- Lower half of the case for a robot's removable 11.1 V battery; 2,000 a year.
- Datum: centre of the underside; x along the pack, z up, in mm.
- Inside: three 18650 cells, up to 18.6 across and 65 long, side by side along x, and a protection board 40 x 15 x 1.2 standing on edge across one end.
- A 3 mm lead leaves through a long side at that end, in a rubber relief with a 5 mm neck.
- Below: a steel frame 90 x 40 x 1.2 on the robot's flat deck, with a window 62 x 26 and both ends bevelled at 20° down to 0.15. The pack slides onto it along x, must locate in the window, and is held by four magnets 10 across and 4 thick.
- The lid is joined for good at z = 11.5.
- Room for the closed case above the frame: 64 wide, 24 high, 100 long; 25 high while it slides on.
- Children drop it; a cell fault must not set the case alight.

A flame-retardant ABS V0 moulding holds the cells, the magnets and the locating rim in one piece. Its walls are 2 mm with 1° of draft, and its floor is 1.8 mm.

At 19 mm pitch the largest cells fill 56.6 of the 57 mm inside a 61 mm case. Two cradle ribs carry them, cut to 18.7 mm across to leave room for glue. The case is 91 mm long, so magnets and board fit beyond the cells' ends.

The magnet pockets open downward and have a 1.2 mm roof. The magnets lie flush, touch the steel, and can't be pulled up into the cells. Only glue keeps the frame from drawing them out downward, and magnets are dangerous to a child who swallows them, so on sample trays that have been dropped, each magnet must hold against 90 N, the usual pull for toy parts over 6 mm across, by a stud glued to its face. The magnet's own pull is only 20 N or so. Two slotted posts hold the board.

The rim below is 61.4 × 25.4 mm and 1.1 mm deep, so it enters the window with 0.3 mm a side and doesn't reach the deck. Its lower edge slopes to climb the frame's bevelled end. Riding on the rim, the 23 mm case reaches 24.1 mm above the frame, within the 25 mm free.

A lip, 1.6 mm high as welded, locates the lid. The lead's opening is a half-round notch at the seam, so the relief is laid in before closing.

A failing cell gives off litres of gas into some 40 cm³ of free space, which would burst a case without a vent. So the end wall away from the board has a notch 40 mm wide and 1 mm deep at the seam, with the lip left out above it. The cells' live ends lie some 11 mm behind that wall, where a child's wire or steel rule could short them and the protection board wouldn't cut in. So a rib 50 mm wide stands 3 mm inside the notch, from the floor up to z = 17, in the way of anything straight; the gas passes through the 4 mm left above it. With its draft, the rib is 1.5 mm thick at the foot and 1 mm at the top.

CAD program (FreeCAD, mm):

```python
"""Battery tray, drawn as welded. As moulded, its lip carries the energy director; the ultrasonic weld melts this into a layer under the lid.
For the mould, set welded to False."""

import math
import FreeCAD as App
import Part
from FreeCAD import Vector

DRAFT, ROOT_R = 1, 0.5  # of the mouldings
PACK_L = 91
PACK_W = 61
PACK_H = 23
PACK_CORNER = 3.5
PACK_EDGE = 1.2
PACK_WALL, PACK_FLOOR, LIP_H, LIP_INSET = 2, 1.8, 1.5, 1
SEAM = PACK_H / 2
RIDGE_W, RIDGE_H, RIDGE_SLOPE, WELD_T = 0.5, 0.35, 30, 0.1  # energy director on the lip, and the layer that it melts to
CELL_D, CELL_L, CELL_PITCH, CRADLE_X, CRADLE_H, CRADLE_T = 18.4, 65, 19, 20, 4, 1.2  # 18650 cells, with room for the largest (18.6) and 0.3 mm insulating paper between them
CELL_PLAY = 0.15
CELL_Z = PACK_FLOOR + 2 * CELL_PLAY + CELL_D / 2  # the cells are bedded in glue in their cradles
MAGNET, MAGNET_GRID, MAGNET_ROOF = (10, 4), (77, CELL_PITCH), 1.2
PLATE_WINDOW = (62, 26)
RIM_H, RIM_T, RIM_PLAY, RIM_CORNER, RIM_LEAD = 1.1, 1.2, 0.3, 8, (0.3, 25)
GUARD_AT, GUARD = (-38.5, -4), (1.2, 40, 15)  # protection board
GROMMET_NECK = 5
VENT = (40, 1)  # notch at the seam that lets out a failing cell's gas
SHIELD, SHIELD_GAP, SHIELD_TOP = (1.5, 50), 3, 17  # rib behind the vent


def taper(height):
    """What a drafted wall loses over that height."""
    return height * math.tan(math.radians(DRAFT))


def rounded_rectangle(length, width, corner, z):
    x, y = length / 2 - corner, width / 2 - corner
    centres = [(x, y), (-x, y), (-x, -y), (x, -y)]
    arcs = [
        Part.makeCircle(corner, Vector(cx, cy, z), Vector(0, 0, 1), 90 * i, 90 * (i + 1))
        for i, (cx, cy) in enumerate(centres)
    ]
    edges = []
    for arc, following in zip(arcs, arcs[1:] + arcs[:1]):
        edges += [arc, Part.makeLine(arc.Vertexes[-1].Point, following.Vertexes[0].Point)]
    return Part.Wire(edges)


def pack_outline(inset=0, z=SEAM):
    return rounded_rectangle(PACK_L - 2 * inset, PACK_W - 2 * inset, PACK_CORNER - inset, z)


def loft(*wires):
    return Part.makeLoft(list(wires), True, True)


def drafted_rib(x, y, length, width, height):
    """Rectangular rib or post on the floor, centred on x, y."""
    wires = []
    for inset, z in ((0, PACK_FLOOR), (taper(height), PACK_FLOOR + height)):
        dx, dy = length / 2 - inset, width / 2 - inset
        wires.append(Part.makePolygon([
            Vector(x - dx, y - dy, z),
            Vector(x + dx, y - dy, z),
            Vector(x + dx, y + dy, z),
            Vector(x - dx, y + dy, z),
            Vector(x - dx, y - dy, z),
        ]))
    return loft(*wires)


def standing_box(length, width, height, base):
    """Box with the middle of its underside at base."""
    return Part.makeBox(length, width, height, base - Vector(length / 2, width / 2, 0))


OUTLET = Vector(GUARD_AT[0], PACK_W / 2, SEAM)
MAGNET_TOP = MAGNET[1] + MAGNET_ROOF


def rim_outline(inset=0, z=0):
    length, width = (size - 2 * (RIM_PLAY + inset) for size in PLATE_WINDOW)
    return rounded_rectangle(length, width, RIM_CORNER - inset, z)


def locating_rim():
    lead_z = RIM_LEAD[0] - RIM_H
    lead_inset = taper(-lead_z)
    tip_inset = lead_inset + RIM_LEAD[0] / math.tan(math.radians(RIM_LEAD[1]))
    rim = loft(rim_outline(), rim_outline(lead_inset, lead_z))
    lead = loft(rim_outline(lead_inset, lead_z), rim_outline(tip_inset, -RIM_H))
    opening = loft(rim_outline(RIM_T), rim_outline(RIM_T - taper(RIM_H), -RIM_H))
    return rim.fuse(lead).cut(opening)


def energy_director():
    middle, z = (LIP_INSET + PACK_WALL) / 2, SEAM + LIP_H
    slope = RIDGE_H * math.tan(math.radians(RIDGE_SLOPE))
    outer, inner = middle - RIDGE_W / 2, middle + RIDGE_W / 2
    ridge = loft(pack_outline(outer, z), pack_outline(outer + slope, z + RIDGE_H))
    return ridge.cut(loft(pack_outline(inner, z), pack_outline(inner - slope, z + RIDGE_H)))


welded = True

lip = LIP_H + WELD_T if welded else LIP_H
tray = loft(pack_outline(), pack_outline(taper(SEAM), 0))
tray = tray.makeFillet(PACK_EDGE, [e for e in tray.Edges if e.CenterOfMass.z < 0.01])
tray = tray.fuse(locating_rim())
tray = tray.fuse(Part.Face(pack_outline(LIP_INSET + 0.05)).extrude(Vector(0, 0, lip)))
tray = tray.cut(Part.Face(pack_outline(PACK_WALL)).extrude(Vector(0, 0, lip)))
cavity = loft(pack_outline(PACK_WALL), pack_outline(PACK_WALL + taper(SEAM - PACK_FLOOR), PACK_FLOOR))
cavity = cavity.makeFillet(ROOT_R, [e for e in cavity.Edges if e.CenterOfMass.z < PACK_FLOOR + 0.01])
tray = tray.cut(cavity).removeSplitter()
if not welded:
    tray = tray.fuse(energy_director())

# cradles for the cells
cradles = [drafted_rib(x, 0, CRADLE_T, PACK_W - PACK_WALL, CRADLE_H) for x in (-CRADLE_X, CRADLE_X)]
cells = [
    Part.makeCylinder(CELL_D / 2 + CELL_PLAY, CELL_L, Vector(-CELL_L / 2, y, CELL_Z), Vector(1, 0, 0))
    for y in (-CELL_PITCH, 0, CELL_PITCH)
]
tray = tray.fuse(cradles).cut(cells).removeSplitter()

# keeps wires pushed in at the vent off the cells; the magnets' pockets are cut after it
shield = drafted_rib(PACK_L / 2 - PACK_WALL - SHIELD_GAP - SHIELD[0] / 2, 0, *SHIELD, SHIELD_TOP - PACK_FLOOR)
tray = tray.fuse(shield)

bosses, pockets = [], []
for y in (-MAGNET_GRID[1] / 2, MAGNET_GRID[1] / 2):
    boss_r = MAGNET[0] / 2 + MAGNET_ROOF
    boss_h = MAGNET_TOP - PACK_FLOOR
    bosses.append(Part.makeCone(boss_r + taper(boss_h), boss_r, boss_h, Vector(MAGNET_GRID[0] / 2, y, PACK_FLOOR)))
    pocket_r = MAGNET[0] / 2 + 0.05
    pockets.append(Part.makeCone(pocket_r + taper(MAGNET[1]), pocket_r, MAGNET[1], Vector(MAGNET_GRID[0] / 2, y, 0)))
# the same at the other end of the tray
bosses += [boss.rotated(Vector(0, 0, 0), Vector(0, 0, 1), 180) for boss in bosses]
pockets += [pocket.rotated(Vector(0, 0, 0), Vector(0, 0, 1), 180) for pocket in pockets]
tray = tray.fuse(bosses).removeSplitter().cut(pockets)

# slotted posts for the protection board
posts = [
    drafted_rib(GUARD_AT[0], GUARD_AT[1] + dy, 4, 3, MAGNET_TOP - PACK_FLOOR + 3)
    for dy in (-GUARD[1] / 2, GUARD[1] / 2)
]
tray = tray.fuse(posts).removeSplitter()
tray = tray.cut(standing_box(GUARD[0] + 0.2, GUARD[1] + 0.2, GUARD[2], Vector(*GUARD_AT, MAGNET_TOP)))

tray = tray.cut(Part.makeCylinder(GROMMET_NECK / 2, 3 * PACK_WALL, OUTLET - Vector(0, 1.5 * PACK_WALL, 0), Vector(0, 1, 0)))
tray = tray.cut(standing_box(GROMMET_NECK, 3 * PACK_WALL, LIP_H + RIDGE_H, OUTLET))
# vent, through the wall and the lip above it
tray = tray.cut(standing_box(3 * PACK_WALL, VENT[0], VENT[1] + LIP_H + RIDGE_H, Vector(PACK_L / 2, 0, SEAM - VENT[1])))

result = tray.removeSplitter()
Part.show(result)
```
